- It guards the front of a rotary mower deck from inside, behind a rubber flap slit into tabs.
- Datum: the axis of the flap's carrier, a 12 mm square bar across the deck. "Down" follows the flap, which leans forward 14° toward its foot.
- Deck: 3 mm steel. Roof underside 16 mm above the axis; skirts' inner faces at ±268 mm, with a small bend radius in the top corners.
- Flap: hangs on the bar's front face, down to 83 mm.
- Blade: tips with raised wings pass 38 mm behind the axis and 29 to 47 mm below it, measured level and plumb, at 82 m/s.
- Stones must not fly out forward, and a tab pushed backward must not reach the blade.
- The bar must still come out for a new flap.
- 500 a year.

Left free, a tab has 77 mm below the bar, and the blade passes within about 52 mm of where it bends. Something rigid has to stand between them.

I use one flat S235 plate, 8 mm thick because it takes the thrown stones directly, laser-cut and welded into the deck. It stands 1 mm behind the bar and parallel to the flap, so the bar still comes out.

It is 536 mm wide, from skirt to skirt, and 70 mm high. The top edge meets the roof, with its corners clipped 6 mm to clear the deck's bends. The lower edge ends 52 mm down, at least 5 mm below the blade's underside, so it covers the plane in which stones leave. A tab folded back under that edge ends about 15 mm short of the blade.

Its resistance to stones has to be proved by test.

CAD program (OpenSCAD, mm):

```openscad
// Baffle. It takes the stones that the blade throws forward. A tab that folds back round it ends 15 short of the blade.
//
// x points forward from the plate's rear face, which lies 15 behind the bar's axis; z runs up along the flap from the level of that axis.

$fn = 96;

SHEET = 3;
DECK_Y = 271;
BAFFLE = [70, 8];
BAFFLE_TOP = 18;

half = DECK_Y - SHEET;
foot = BAFFLE_TOP - BAFFLE[0];
clip = 2 * SHEET;

rotate([90, 0, 90])
    linear_extrude(BAFFLE[1])
        polygon([
            [half, foot],
            [half, BAFFLE_TOP - clip],
            [half - clip, BAFFLE_TOP],
            [-(half - clip), BAFFLE_TOP],
            [-half, BAFFLE_TOP - clip],
            [-half, foot]
        ]);
```
